Three wires, each 2 mm thick, come down the hollow axis of a wheel's steering joint and turn into a channel in the fork below it. The channel is 12 mm wide and 8 mm deep, and a flat metal face closes it from above once the fork is mounted. The wires lie side by side on its floor, 2.2 mm apart from middle to middle. Above, they twist by 135° each way, thousands of times; this piece must end the twist and hold the wires without cutting into them. It goes in from above, before the fork is closed, and may take up to 10 mm of the channel's length. 800 are needed a year.

Holding soft insulation against a repeated twist calls for even pressure, not an edge or a tie, so I use a rubber block that wedges itself in. It needs no screw and no glue.

The block is 13.2 mm wide for the 12 mm channel and 9 mm high for its 8 mm depth. The channel's sides hold it at once, and the face above presses it down by 1 mm when the joint is closed. A notch in its underside, 6.6 mm wide and 2.1 mm high, straddles the three wires. As the block is squeezed, the notch closes on them and presses them to the floor. Its upper corners are rounded to 0.8 mm.

The profile is the same through its 6 mm thickness, so it is laser-cut from NBR sheet without a mould.

The model, in CadQuery:

```python
"""Cable saddle, drawn lying down: x is from the channel's middle, y is up, with the channel's floor at y = 132, and z runs along the channel."""

import cadquery as cq

FORK_TOP = 140
FORK_Y = 39
LEG_Y = 33
CHANNEL_W = 12
CHANNEL_Z = 132
PLUG_T = FORK_Y - LEG_Y
WIRE_D = 2
WIRE_PITCH, WHEEL_CABLE_Z = WIRE_D + 0.2, CHANNEL_Z + WIRE_D / 2 + 0.1

wire_slot = (
    cq.Workplane("XY", origin=(0, CHANNEL_Z, 0))
    .box(3 * WIRE_PITCH, WHEEL_CABLE_Z + WIRE_D / 2 - CHANNEL_Z, PLUG_T, centered=(True, False, False))
    .edges("|Z and >Y")
    .fillet(0.8)
)

saddle = (
    cq.Workplane("XY", origin=(0, CHANNEL_Z, 0))
    .box(CHANNEL_W + 1.2, FORK_TOP + 1 - CHANNEL_Z, PLUG_T, centered=(True, False, False))
    .edges("|Z and >Y")
    .fillet(0.5)
    .cut(wire_slot)
)

result = saddle
```
